Air has to be drawn through a grille of 68 mm radius on top of a motor and thrown outward, so that a cover of 111 mm inner radius turns it down along the motor's fins. From about the height of the shoulder named below, the cover curves inward: 32 mm above that shoulder its inner radius is 103 mm. The shaft offers a seat 17 mm in diameter with a flat 7 mm from its axis, running up from a shoulder, and a circlip groove that starts 25.1 mm above that shoulder. The inside of the cover's top is 63 mm above the shoulder, a fixed hub ends 4 mm below the shoulder, the speed is about 3,500 rpm, and 3,000 are needed a year.

Air comes in near the axis and must leave at the rim, so this is a radial fan: seven straight blades on a disc of 88 mm radius. That leaves 22 mm to the cover at the disc's rim for the air to turn down, and 16 mm at the top of the blades' outer edge, where the cover curves in. The blades reach 42 mm above the shoulder, well under the grille.

Glass-filled nylon is stiff enough for a rim speed of 32 m/s, and a two-part mould makes the piece whole. Disc and blades are 2 to 3 mm thick, so they cool evenly, and everything draws along the axis.

The hub is 25 mm long and fits under the circlip. Its upper half is 0.1 mm tight on both round and flat. The flat drives, and the tightness stops rattle. The lower half opens by 0.6 degrees, so the fan starts on the shaft by hand before it is pressed home.

CAD program (CadQuery, mm):

```python
"""Fan."""

import math

import cadquery as cq

FAN_R, FAN_BLADES, FAN_HUB_L, FAN_WALL = 88, 7, 25, 2.5
FAN_SEAT, FAN_FLAT, FAN_GRIP = 17, 7, 0.1  # the hub is pressed on, tight on round and flat


def revolved(points):
    """A ring or disc about z, from its section (r, z)."""
    return cq.Workplane("XZ").polyline(points).close().revolve(360, (0, 0, 0), (0, 1, 0))


def bore(plane, grow=0):
    """The outline of the round bore with its flat, larger by grow all round."""
    r = (FAN_SEAT - FAN_GRIP) / 2 + grow
    flat = FAN_FLAT - FAN_GRIP / 2 + grow
    y = math.sqrt(r**2 - flat**2)
    return plane.moveTo(flat, -y).lineTo(flat, y).threePointArc((-r, 0), (flat, -y)).close()


FAN_BACK = [(FAN_SEAT / 2 + 3.2, 14), (36, 14), (FAN_R, 8)]  # the underside of its disc

(hub, level), (knee, _), (_, rim) = FAN_BACK
blades = (
    cq.Workplane("XY", origin=(0, 0, rim))
    .polarArray((hub + FAN_R) / 2 - 1, 0, 360, FAN_BLADES)
    .rect(FAN_R - hub + 1, FAN_WALL + 0.3)
    .extrude(50, taper=0.7)
    .intersect(revolved([(0, level + 1), (knee, level + 1), (FAN_R - 0.1, rim + 1), (FAN_R - 1, 32), (72, 42), (46, 42), (hub - 1, FAN_HUB_L - 3), (0, FAN_HUB_L - 3)]))
)
disc = revolved([(0, 0), (hub - 0.3, 0), *FAN_BACK, (FAN_R - 0.1, rim + FAN_WALL), (knee + 0.5, level + FAN_WALL), (hub, level + FAN_WALL), (hub - 0.3, FAN_HUB_L), (0, FAN_HUB_L)])

seat = bore(cq.Workplane("XY", origin=(0, 0, FAN_HUB_L / 2))).extrude(FAN_HUB_L / 2)
mouth = bore(cq.Workplane("XY"), FAN_HUB_L / 2 * math.tan(math.radians(0.6)))
lead_in = bore(mouth.workplane(offset=FAN_HUB_L / 2)).loft(combine=False)  # the lead-in

result = disc.union(blades).cut(seat).cut(lead_in)
```
